Needed: the cross member under the robot's end of a welding cart, 500 a year. It joins two posts, holds down half of the robot's pedestal, and carries two neighbours on its outer side.

Positions run along the member from its middle, positive to the right as seen from its outer side; heights run down from the table's underside, which rests on it.

- Posts: 60 mm square tube, 410 mm clear between them, welded.
- Pedestal: two M8 screws from above, at −192 and −22 mm, 32 mm in from the outer face.
- Wire feeder, 6 kg: two horizontal M8 screws, put in from the inner side, at −160 and −70 mm, 20 mm down.
- Gas cylinder support: two horizontal M6 screws from outside, at +140 and +190 mm, 20 mm down.
- A 2 mm sheet panel is welded to the underside.
- Load: the arm's 200 Nm peak moment pulls or pushes with about 600 N at each pedestal screw, or 830 N at one when the arm tilts toward a corner.

Screws decide this part more than bending does. In a tube with a 3 mm wall, an M8 thread would have 2.4 turns, and the feeder's screws would squeeze the walls together. A solid S235 bar, 60 × 40 mm, gives full threads and a firm seat, and welds to the posts.

It is sawn to 410 mm, then drilled and tapped. The pedestal's M8 threads are 15 mm deep from the top. The feeder's screws pass through two 9 mm holes across the full 60 mm. The cylinder support has M6 threads 14 mm deep in the outer face. The vertical threads and the cross holes lie at different places along the bar, so they don't meet.

With 830 N at the pedestal screw near the middle, the moment there is about 84 Nm. Across the threaded hole that gives roughly 6 MPa. The bar is far stronger than it need be; the threads set its size.

The model, in build123d:

```python
"""Robot rail. Solid bar: it takes the arm's moment into the posts, and the feeder is screwed through it.
The origin is the bar's centre, 20 mm below the table's underside; x runs along the bar, z up, and the outer face looks toward -y."""

from build123d import *

PITCH = {2: 0.4, 2.5: 0.45, 3: 0.5, 4: 0.7, 5: 0.8, 6: 1, 8: 1.25, 16: 1.5, 20: 1.5}
CLEAR = {2: 2.4, 2.5: 2.9, 3: 3.4, 4: 4.5, 5: 5.5, 6: 6.6, 8: 9}
CART_LENGTH = 870
CART_WIDTH = 530
TABLE = 850
SHEET = 6
POST = 60
RAIL = 40
FRAME_TOP = TABLE - SHEET
PEDESTAL_BOLTS = 170
PEDESTAL_THREAD = 15
ROBOT_AT = (318, -107)
PLASTIC = 20
FEEDER_BOLTS = (-160, -70)
BOTTLE_AT = (555, 165)
CRADLE_BOLTS = 50
CRADLE_THREAD = 14
DOWN = (Align.CENTER, Align.CENTER, Align.MAX)


def drill(places, dia, depth):
    with Locations(*places):
        Cylinder(dia / 2, depth, align=DOWN, mode=Mode.SUBTRACT)


def tap(places, thread, depth):
    """Blind thread, with the tap drill three pitches deeper."""
    drill(places, thread, depth)
    drill(places, thread - PITCH[thread], depth + 3 * PITCH[thread])


END_SPAN = CART_WIDTH - 2 * POST
END_X = (CART_LENGTH - POST) / 2
RAIL_Z = FRAME_TOP - RAIL / 2
ROBOT_RAIL = Pos(END_X, 0, RAIL_Z) * Rot(0, 0, 90)
CRADLE = Pos(CART_LENGTH / 2, BOTTLE_AT[1], RAIL_Z - PLASTIC / 2)


def feeder_holes():
    return [Pos(y, POST / 2, 0) * Rot(-90, 0, 0) for y in FEEDER_BOLTS]


def pedestal_bolts(z):
    return [Pos(i * PEDESTAL_BOLTS / 2, j * PEDESTAL_BOLTS / 2, z) for i in (-1, 1) for j in (-1, 1)]


def rail_threads():
    """The robot rail lies under two of the pedestal's screws."""
    return [ROBOT_RAIL.inverse() * Pos(*ROBOT_AT) * p for p in pedestal_bolts(FRAME_TOP)[2:]]


def cradle_bolts(x):
    """On the cradle, whose origin is on the robot rail's outer face."""
    return [Pos(x, side * CRADLE_BOLTS / 2, PLASTIC / 2) * Rot(0, 90, 0) for side in (-1, 1)]


def cradle_threads():
    return [ROBOT_RAIL.inverse() * CRADLE * p for p in cradle_bolts(0)]


with BuildPart() as rail:
    Box(END_SPAN, POST, RAIL)
    drill(feeder_holes(), CLEAR[8], POST)
    tap(rail_threads(), 8, PEDESTAL_THREAD)
    tap(cradle_threads(), 6, CRADLE_THREAD)

result = rail.part
```
